Two 3.2 mm leads of a laser supply must be held against a tug where they run along the inside of an instrument's rear panel, and fingers must be kept out of an open bushing there; 100 units a year need one each. From the bushing's centre, seen from inside with x to the right and y up, 6-32 screws come through the panel at (-33.5, 36.2) and (-33.5, -29.3) mm, the low-voltage lead crosses at y -41.5, and the high-voltage lead arrives from the left along y 0 and turns out through the bushing on a radius of at least 16 mm. The bushing is 20 mm across and stands 6.6 mm into the case.

Grip, bend guide and finger guard sit so close together that one piece can do all three. Its shape would need a costly mould for 100 a year, so it is printed in PA12 powder, which also insulates.

A plate of 20 x 90 x 8 mm takes the screws in 4.3 mm holes. Both leads lie in grooves 2.7 mm deep against the panel, so each is squeezed by 0.5 mm over 20 mm.

The high-voltage lead then enters a slot 5 mm wide and 20 mm deep, which has room for the 16 mm radius. The slot opens into a hood of 26 mm with 2 mm walls, which clears the bushing by 1 mm all round. Every hollow is open to the panel side, so loose powder comes out.

The high-voltage groove grips to one side of the screws, so its hold is to be tested.

The part in OpenSCAD (millimetres):

```openscad
// Lead clamp, seen from inside the case: x to the right, y up, z away from the panel.
// The origin is on the panel midway between the screws, 33.5 to the left of the bushing's centre and 3.5 above it.
// BUSH_AT and CLAMP_AT are places on the panel seen from outside, so their x runs the other way.

$fn = 96;

THICK = 2;
CORNER_HOLE = 4.3;
BUSH_AT = [-25.5, 0];
CLAMP_AT = [8, 3.5];
CLAMP_SPAN = 65.5;
CLAMP = [20, 90, 8];  // squeezes the laser supply's two leads on to the panel
CLAMP_DROP = 6;
CLAMP_CORNER = 3;
CLAMP_GROOVE = [3.4, 2.7];
GROOVE_DROP = 45;  // the low-voltage lead's groove is this far below the origin
HOOD_D = 26;  // keeps fingers out of the open bushing
HOOD_H = 24;
DUCT_L = 46;  // the high-voltage lead bends in it from its groove to the bushing
DUCT_W = 16;
DUCT_SLOT = 5;
eps = 0.01;

hood = [CLAMP_AT.x - BUSH_AT.x, BUSH_AT.y - CLAMP_AT.y];

module rod(d, z0, z1) {
    translate([0, 0, z0]) cylinder(d = d, h = z1 - z0);
}

// A box that ends at x = 0, from z0 to z1.
module beside(l, w, z0, z1) {
    translate([-l, -w / 2, z0]) cube([l, w, z1 - z0]);
}

module plate() {
    translate([0, -CLAMP_DROP])
        linear_extrude(CLAMP[2])
            offset(r = CLAMP_CORNER)
                square([CLAMP.x - 2 * CLAMP_CORNER, CLAMP.y - 2 * CLAMP_CORNER], center = true);
}

difference() {
    union() {
        plate();
        translate(hood) {
            rod(HOOD_D, 0, HOOD_H);
            beside(DUCT_L + CLAMP.x, DUCT_W, 0, HOOD_H);
        }
    }

    translate(hood) {
        rod(HOOD_D - 2 * THICK, -eps, HOOD_H - THICK);
        beside(DUCT_L, DUCT_SLOT, -eps, HOOD_H - 2 * THICK);
        beside(DUCT_L + CLAMP.x + eps, CLAMP_GROOVE[0], -eps, CLAMP_GROOVE[1]);
    }

    translate([CLAMP.x / 2 + eps, -GROOVE_DROP])
        beside(CLAMP.x + 2 * eps, CLAMP_GROOVE[0], -eps, CLAMP_GROOVE[1]);

    for (j = [-1, 1])
        translate([0, j * CLAMP_SPAN / 2])
            rod(CORNER_HOLE, -eps, CLAMP[2] + eps);
}
```
